This panel closes the back of a screwdriving robot's base, and every plug and air tube for the outer parts passes through it. Datum: middle of the base's width, underside of the base.

- Opening: base 620 wide, 122 high.
- Frame threads M4 at x = ±80 and ±240, z = 24 and 94.
- Ten round sockets, thread 16: x = -251 and -222 at z = 47; x = -193, -164 and -135 at z = 47 and 75; (-12, 75); (265, 47).
- Six tube unions, thread 12: (-280, 47), and x = -280, -251, -222, 222 and 251 at z = 75. One, thread 14: (280, 75).
- Air regulator on two M4 screws at x = 115 and 165, z = 78; earth screw M4 at (110, 50).
- Let out the air of a 38 m³/h fan.
- Indoors; plugs are pulled by hand. 300 a year.

The panel carries only connectors, a small regulator and the pull of a hand, so a flat sheet is enough. I choose 2 mm DC01 steel, laser-cut and powder-coated. One cutting program makes the outline and all the openings, and no bend is needed because the frame backs the sheet at eight screws.

The outline is 620 x 121.5, which keeps its upper edge 0.5 below the top of the base. Socket and union holes are 0.2 over their threads. The regulator and the earth screw need more thread than a 2 mm sheet has, so they get 5.4 holes for clinch nuts.

Air leaves through two fields of nine upright slots, each 4 x 40, in the free spaces on either side of the socket at x = -12. Together they open about 2,800 mm². At 38 m³/h that is 0.0106 / 0.0028 = 3.8 m/s, an easy flow for a small fan.

CAD program (FreeCAD, mm):

```python
"""Rear panel."""

import FreeCAD as App
import Part
from FreeCAD import Vector

SIDES = (-1, 1)


def grid(xs, ys, zs):
    return [(x, y, z) for x in xs for y in ys for z in zs]


def pair(half, middle=0):
    return (middle - half, middle + half)


def row(count, pitch, middle=0):
    return [middle + (k - (count - 1) / 2) * pitch for k in range(count)]


CLEAR = {2.5: 2.9, 3: 3.4, 4: 4.5, 5: 5.5, 6: 6.6, 8: 9}
CLINCH = {3: (4.2, 6.3, 1.5), 4: (5.4, 7.9, 2)}  # self-clinching nuts: hole, body, height
BASE_W, BASE_L, BASE_H = 620, 460, 122
SIDE_X = BASE_W / 2
LIP_Z = (24, 94)
PANEL_T, PANEL_SCREW_X, PANEL_VENT_X = 2, (-240, -80, 80, 240), (-72, 45)  # rear panel
PANEL_X, PANEL_LOW, PANEL_HIGH = row(6, 29, -207.5), 47, 75
SOCKETS = {"driver": (PANEL_X[3], PANEL_HIGH, 7), "z motor": (PANEL_X[4], PANEL_HIGH, 4), "x motor": (PANEL_X[5], PANEL_HIGH, 4), "feeder": (-12, PANEL_HIGH, 5),
           "brake": (PANEL_X[1], PANEL_LOW, 2), "z home": (PANEL_X[2], PANEL_LOW, 3), "height": (PANEL_X[3], PANEL_LOW, 3), "x encoder": (PANEL_X[4], PANEL_LOW, 6),
           "x home": (PANEL_X[5], PANEL_LOW, 3), "panel": (265, PANEL_LOW, 8)}  # x, z, pins
UNIONS = {"vacuum": (PANEL_X[0], PANEL_HIGH, 4), "sensing": (PANEL_X[0], PANEL_LOW, 4), "air": (-PANEL_X[0], PANEL_HIGH, 6),
          **{f"{name} {way}": (-s * x, PANEL_HIGH, 4) for s, name in zip(SIDES, ("left", "right")) for way, x in zip(("shut", "open"), PANEL_X[1:])}}  # x, z, tube
SOCKET_THREAD = 16
UNION_SIZES = {4: (12, 14), 6: (14, 17)}
PANEL_PLAY = 0.2
EARTH_PANEL = (110, BASE_L, 50)
REGULATOR_X, REGULATOR_Z, REGULATOR_P = 140, 78, 50


def hole(x, z, d):
    """A cutter for a round hole through the panel."""
    return Part.makeCylinder(d / 2, PANEL_T, Vector(x, 0, z), Vector(0, 1, 0))


def slot(x, z, length, width):
    """A cutter for an upright slot through the panel."""
    r = width / 2
    low, high = pair(length / 2 - r, z)
    wire = Part.Wire([
        Part.LineSegment(Vector(x + r, 0, low), Vector(x + r, 0, high)).toShape(),
        Part.Arc(Vector(x + r, 0, high), Vector(x, 0, high + r), Vector(x - r, 0, high)).toShape(),
        Part.LineSegment(Vector(x - r, 0, high), Vector(x - r, 0, low)).toShape(),
        Part.Arc(Vector(x - r, 0, low), Vector(x, 0, low - r), Vector(x + r, 0, low)).toShape(),
    ])
    return Part.Face(wire).extrude(Vector(0, PANEL_T, 0))


REGULATOR_SCREWS = grid(pair(REGULATOR_P / 2, REGULATOR_X), [BASE_L], [REGULATOR_Z])

panel = Part.makeBox(BASE_W, PANEL_T, BASE_H - 0.5, Vector(-SIDE_X, 0, 0))
panel = panel.makeFillet(2, [e for e in panel.Edges if abs(e.Length - PANEL_T) < 1e-6])

cutters = [hole(x, z, SOCKET_THREAD + PANEL_PLAY) for x, z, _ in SOCKETS.values()]
cutters += [hole(x, z, UNION_SIZES[tube][0] + PANEL_PLAY) for x, z, tube in UNIONS.values()]
cutters += [slot(x, 62, 40, 4) for middle in PANEL_VENT_X for x in row(9, 10, middle)]  # air outlets
cutters += [hole(x, z, CLEAR[4]) for x, _, z in grid(PANEL_SCREW_X, [PANEL_T], LIP_Z)]
cutters += [hole(x, z, CLINCH[4][0]) for x, _, z in (*REGULATOR_SCREWS, EARTH_PANEL)]

result = panel.cut(cutters)
Part.show(result)
```
